Three feet hold a 6 mm base plate above a dry laboratory bench. Each is fixed by an M6 x 16 cap screw that comes down through the plate. Connectors hang 19.1 mm below the plate's underside, and their cable hoods need a few millimetres more. The platform and its load weigh 22 N, which one foot may carry alone when the unit is set down unevenly. We need 30 feet a year.

A foot this simple is quickest to turn from bar. Stainless steel 303 cuts freely, needs no coating and, with a little grease against galling, keeps a sound thread when the feet are taken off and refitted.

The height is 28 mm, which leaves 8.9 mm between the connectors and the bench for the cable hoods. The diameter is 12.7 mm, wider than the screw's 10 mm head. Strength doesn't set it: 22 N on the 98 mm² beside the thread is 0.2 MPa.

The screw reaches 16 - 6 = 10 mm into the foot. The M6 thread is 13 mm deep, in a hole drilled to 17 mm, so the screw clamps the plate before it runs out of thread. Both ends have a 0.3 mm chamfer, so that no burr marks the bench or lifts the plate.

The part in CadQuery (millimetres):

```python
"""Foot."""

import math
import cadquery as cq

M2, M3, M4, M6 = 2, 3, 4, 6
PITCH = {M2: 0.4, M3: 0.5, M4: 0.7, M6: 1}
LEAD_IN = 0.3
DRILL_POINT = 140
FOOT_D, FOOT_H = 12.7, 28
FOOT_THREAD, FOOT_DRILL = 13, 17  # depths


def point_length(d):
    return d / 2 / math.tan(math.radians(DRILL_POINT / 2))


def blind_hole(d, depth, lead_in=LEAD_IN):
    """A drilled hole from z = 0 down, with its chamfer and the drill's point."""
    return (
        cq.Workplane("XZ")
        .polyline([(0, 0), (0, -depth - point_length(d)), (d / 2, -depth), (d / 2, -lead_in), (d / 2 + lead_in, 0)])
        .close()
        .revolve(360, (0, 0, 0), (0, 1, 0))
    )


foot = (
    cq.Workplane("XY")
    .circle(FOOT_D / 2)
    .extrude(FOOT_H)
    .edges("%CIRCLE")
    .chamfer(LEAD_IN)
    .cut(blind_hole(M6 - PITCH[M6], FOOT_DRILL).translate((0, 0, FOOT_H)))
    .cut(cq.Workplane("XY", origin=(0, 0, FOOT_H)).circle(M6 / 2).extrude(-FOOT_THREAD))
)

result = foot
```
